A cabinet door turns on two concealed pins, one above and one below it. Each pin needs a fixed lug on the inside of the cabinet's side sheet.

- The pin is a shoulder screw with a 6 mm shoulder and an M5 thread 9.5 mm long. It is put in with a key from the door's side.
- The pin's axis is upright, 9.5 mm from the sheet's inner face.
- The door weighs about 4 kg and stands on the lower lug, over a nylon washer of 12 mm diameter. Its middle is 241 mm from the axis and the pins are about 550 mm apart, so each lug also takes about 18 N sideways.
- A frame leg stands 32 mm inward of the axis.
- The sheet is steel, 1.5 mm thick.
- 240 a year; the same lug should serve above and below.

The side sheet is too thin for a thread, so the lug is a small block of S235 welded to it. It is cut by laser from 10 mm plate and tapped M5 right through. Ten millimetres take the whole 9.5 mm thread and give the weld a tall foot.

The block is 18 mm wide and reaches from the sheet, 9.5 mm before the axis, to 8 mm behind it. That leaves 5.5 mm of steel behind the thread and 24 mm of air to the leg. The 12 mm washer lies wholly on its face. Forty newtons of door and 18 N sideways are little for this section; thread and weld set its size, not strength.

The two free corners are rounded by 3 mm. The hole goes through and the outline is symmetric, so one piece serves at both ends of the door.

The model, in FreeCAD:

```python
"""Hinge lug."""

import FreeCAD as App
import Part
from FreeCAD import Vector

SHOULDER_SCREW = {5: (4, 7, 8, 4), 6: (5, 9.5, 10, 4.5)}  # for this shoulder: thread, its length, head, its height

SHEET = 1.5
HINGE_INSET = 11
LUG_H = 10
DOOR_PIN_D = 6


def make_hinge_lug():
    left = SHEET - HINGE_INSET
    lug = Part.makeBox(8 - left, 18, LUG_H, Vector(left, -9, -LUG_H / 2))

    # the two upright edges at x = 8
    corners = [e for e in lug.Edges if abs(e.CenterOfMass.x - 8) < 0.001 and abs(e.CenterOfMass.z) < 0.001]
    lug = lug.makeFillet(3, corners)

    hole = Part.makeCylinder(SHOULDER_SCREW[DOOR_PIN_D][0] / 2, LUG_H + 2, Vector(0, 0, -LUG_H / 2 - 1))
    return lug.cut(hole)


result = make_hinge_lug()
Part.show(result)
```
